- Carries one eye of a gas spring that helps lift a robot's arm. Each robot has two, so 300 a year.
- Datum: the machined face of an iron casting. A 45 mm bore goes 36 mm deep, with an M12 thread on the same axis below it.
- The eye holds a bearing, 40 mm bore and 28 mm wide. Its middle plane lies 19 mm out from the face, and its inner ring has a 48 mm shoulder.
- A 48 mm disc and one long M12 screw, down into the casting's thread, hold the bearing on; the inner ring must be clamped.
- Force: up to 19.5 kN, square to the axis, from one side of the casting only.
- The bearing must slide off by hand for service, with the arm upright and the spring bled of its gas. The disc stays on until it is bled.

The pin is held at one end only, so bending decides it. At the 40 mm journal's root the lever is 19 - 5 = 14 mm. That gives 273 N·m, or 44 MPa with the screw's hole taken out; at the casting's face it is 42 MPa. Quenched and tempered 42CrMo4 bears this easily.

The 45 mm shank is ground 0.03 mm over size and pressed in 34 mm deep, so it can't work loose as the force rises and falls. A 48 mm collar, 5 mm thick, stops it at the face, sets the bearing's plane and supports the inner ring.

The journal is ground just under 40 mm, so that the bearing slides. It ends 0.5 mm short of the ring's outer side, which makes the disc clamp the ring and not the pin. A 13.5 mm hole right through lets the screw pull on the casting.

CAD program (build123d, mm):

```python
"""Spring pin."""

from build123d import *

LEAD_IN, FIT = 0.8, 0.03  # chamfer on the pin's square edges, and twice what the journal is smaller than the bearing's bore
CLEARANCE = {3: 3.4, 4: 4.5, 5: 5.5, 6: 6.6, 8: 9, 10: 11, 12: 13.5, 16: 17.5, 20: 22}
SPRING_BORE = 40
SPRING_WIDTH = 28
SPRING_SHANK = (45, 34)
SPRING_COLLAR = (48, 5)
SPRING_PRESS = 0.03
KEEPER_SCREW = (12, 90)


def turned(*profile):
    """A body of revolution about Z from (radius, z) corners."""
    with BuildPart() as body:
        with BuildSketch(Plane.XZ):
            Polygon(*profile, align=None)
        revolve(axis=Axis.Z)
    return body.part


def eased(*profile, edge=LEAD_IN):
    """An anticlockwise profile with its square outer corners chamfered."""
    corners = []
    for before, corner, after in zip(profile[-1:] + profile[:-1], profile, profile[1:] + profile[:1]):
        come, go = Vector(corner) - Vector(before), Vector(after) - Vector(corner)
        square = corner[0] > 0 and come.normalized().cross(go.normalized()).Z > 0.99 and min(come.length, go.length) > 2.4 * edge
        corners += [tuple(Vector(corner) + way.normalized() * edge)[:2] for way in (-come, go)] if square else [corner]
    return corners


SPRING_JOURNAL, SPRING_SHANK_R, KEEPER_SEAT = (SPRING_BORE - FIT / 2) / 2, (SPRING_SHANK[0] + SPRING_PRESS) / 2, SPRING_COLLAR[1] + SPRING_WIDTH  # both are ground
SPRING_PIN_PROFILE = eased((CLEARANCE[KEEPER_SCREW[0]] / 2, -SPRING_SHANK[1]), (SPRING_SHANK_R, -SPRING_SHANK[1]), (SPRING_SHANK_R, 0), (SPRING_COLLAR[0] / 2, 0), (SPRING_COLLAR[0] / 2, SPRING_COLLAR[1]),
                           (SPRING_JOURNAL, SPRING_COLLAR[1]), (SPRING_JOURNAL, KEEPER_SEAT - 0.5), (CLEARANCE[KEEPER_SCREW[0]] / 2, KEEPER_SEAT - 0.5))

with BuildPart() as pin:
    add(turned(*SPRING_PIN_PROFILE))

result = pin.part
```
